Two children sit face to face on a glider, one near each end of a pair of parallel bars. This part is one bar; the two are the same. The datum is the middle of its length.

- Two swinging poles pass between the bars. An M8 pivot bolt runs level through bars and pole 168.5 mm either side of the datum.
- Each seat is held by an upright M6 bolt 450 mm from the datum, and its underside can be shaped to suit the bar.
- The ends must stay hidden under the seats, within 565 mm of the datum.
- Each bar takes half a rider, 220 N at the seat bolt; 330 N must not yield it.
- Outdoors.
- 40,000 a year.

Each end is a cantilever beyond its pole. In test the bending at the pivot is 330 N × 281.5 mm = 93 N m. A 25 × 1.5 tube has 614 mm³, which gives 151 MPa and leaves room in S235. A 19 × 1.5 tube would reach about 278 MPa and yield.

The bar is straight, sawn to 1,110 mm, so its ends lie at 555 mm with room for a plug. The 9 mm pivot holes run level through the sides, close to the neutral axis, and barely weaken the tube where it is loaded most. The 6.6 mm seat holes run upright through top and bottom, but out there the bending has nearly gone. Both pairs are symmetrical, so the bar can't be fitted the wrong way round. It is powder-coated after drilling.

The part in CadQuery (millimetres):

```python
"""Seat tube."""

from math import cos, radians, sin, tan
import cadquery as cq

HOLE = {6: 6.6, 8: 9}  # clearance holes for M6 and M8
POLE_D = 25
POLE_WALL = 1.5
YOKE_FLAT = 55
YOKE_R = 50
YOKE_ANGLE = 50
YOKE_ARM = 38
KNUCKLE_WALL = 4
KNUCKLE_THROAT = 20
POLE_SLANT = 170
POLE_ANGLE = 12
RAIL_D, RAIL_WALL, RAIL_L, SADDLE_Y = POLE_D, POLE_WALL, 1110, 450  # the seat tubes
YOKE_TANGENT = YOKE_R * tan(radians(YOKE_ANGLE / 2))
YOKE_KNEE_Y = YOKE_FLAT + YOKE_TANGENT
YOKE_TIP_Y = YOKE_KNEE_Y + cos(radians(YOKE_ANGLE)) * (YOKE_TANGENT + YOKE_ARM)
PIVOT_Y = YOKE_TIP_Y + cos(radians(YOKE_ANGLE)) * (KNUCKLE_WALL + KNUCKLE_THROAT)
POLE_KNEE_Y = sin(radians(POLE_ANGLE)) * POLE_SLANT
RAIL_PIVOT = PIVOT_Y + POLE_KNEE_Y

tube = (
    cq.Workplane("XZ")
    .circle(RAIL_D / 2)
    .circle(RAIL_D / 2 - RAIL_WALL)
    .extrude(RAIL_L / 2, both=True)
)

pivot_holes = (
    cq.Workplane("YZ")
    .pushPoints([(-RAIL_PIVOT, 0), (RAIL_PIVOT, 0)])
    .circle(HOLE[8] / 2)
    .extrude(RAIL_D / 2 + 2, both=True)
)

saddle_holes = (
    cq.Workplane("XY")
    .pushPoints([(0, -SADDLE_Y), (0, SADDLE_Y)])
    .circle(HOLE[6] / 2)
    .extrude(RAIL_D / 2 + 2, both=True)
)

result = tube.cut(pivot_holes).cut(saddle_holes)
```
